Needed: the piece that blocks a slotted photo sensor when a robot's carriage nears the end of its travel. 1200 a year, for four axes, indoors. Three are as below; the fourth needs only its end signalled.

Measure along the travel from the sensor's beam, positive toward the end stop, with the carriage at the end of its travel.
- The carriage has a flat underside, 2 mm above the top of the sensor, with M3 threads at -14 and -6. They lie 10 mm to one side of the slot's middle. The carriage ends at +12; ahead of it, the flag's way is free up to +39.
- A guide block under the carriage ends at -18.6.
- The block's rail lies in line with the slot and ends at -7. Its top is 6 mm below the carriage's underside, and the flag runs over it.
- The sensor's slot is 5 mm wide and 10 mm deep; its body is 13 mm wide. The flag must reach at least 3 mm into it.
- The beam stays blocked for at least the last 25 mm of travel and 2 mm of overrun, so that the controller knows it is near the end.
- No screw head may touch the sensor.

An angle of 1 mm sheet does this: one leg lies under the carriage, the other hangs in the slot. I cut it by laser from DC01, bend it once and zinc it.

The hanging leg is 1 mm thick in a 5 mm slot, so it has 2 mm on each side for assembly errors. It ends 5.4 mm below the carriage, which is 3.4 mm inside the slot and 0.6 mm above the rail, so it can't be made much deeper. The flat leg passes 1 mm above the sensor.

Length follows from the signal. The flag is 45 mm long. It starts at -18, just clear of the guide block, and its front edge is at +27, so it covers the beam over the last 27 mm and through the overrun. It stands 15 mm out from the carriage, and after the overrun it still has 10 mm of room ahead.

The two holes lie 10 mm from the blade. A button head of 5.7 mm diameter then clears the sensor's body by 0.65 mm as it runs past. The holes are 3.4 mm, which leaves a little room to set the zero.

CAD program (CadQuery, mm):

```python
"""Home flag. It fills the sensor for the last 27 of the travel, so that the controller knows when the carriage is near its end stop.

y runs along the travel toward the end stop, and y = 0 is at -18 from the beam. z = 0 is the carriage's underside, x = 0 the middle of the slot.
"""

import cadquery as cq

CLEAR = {2: 2.4, 2.5: 2.9, 3: 3.4, 4: 4.5, 5: 5.5, 6: 6.6, 8: 9}
FLAG_T, FLAG_L, FLAG_W, FLAG_HOLES = 1, 45, 14, [(10, 4), (10, 12)]

# centre of the bend, whose inner radius is the sheet's thickness
bend_x, bend_z = FLAG_T * 1.5, -FLAG_T * 2

flag = (
    cq.Workplane("XZ", origin=(0, FLAG_L, 0))
    .moveTo(FLAG_W, 0)
    .lineTo(bend_x, 0)
    .tangentArcPoint((-FLAG_T / 2, bend_z), relative=False)
    .lineTo(-FLAG_T / 2, -5.4)
    .lineTo(FLAG_T / 2, -5.4)
    .lineTo(FLAG_T / 2, bend_z)
    .tangentArcPoint((bend_x, -FLAG_T), relative=False)
    .lineTo(FLAG_W, -FLAG_T)
    .close()
    .extrude(FLAG_L)
    .copyWorkplane(cq.Workplane("XY"))
    .pushPoints(FLAG_HOLES)
    .hole(CLEAR[3], FLAG_T)
)

result = flag
```
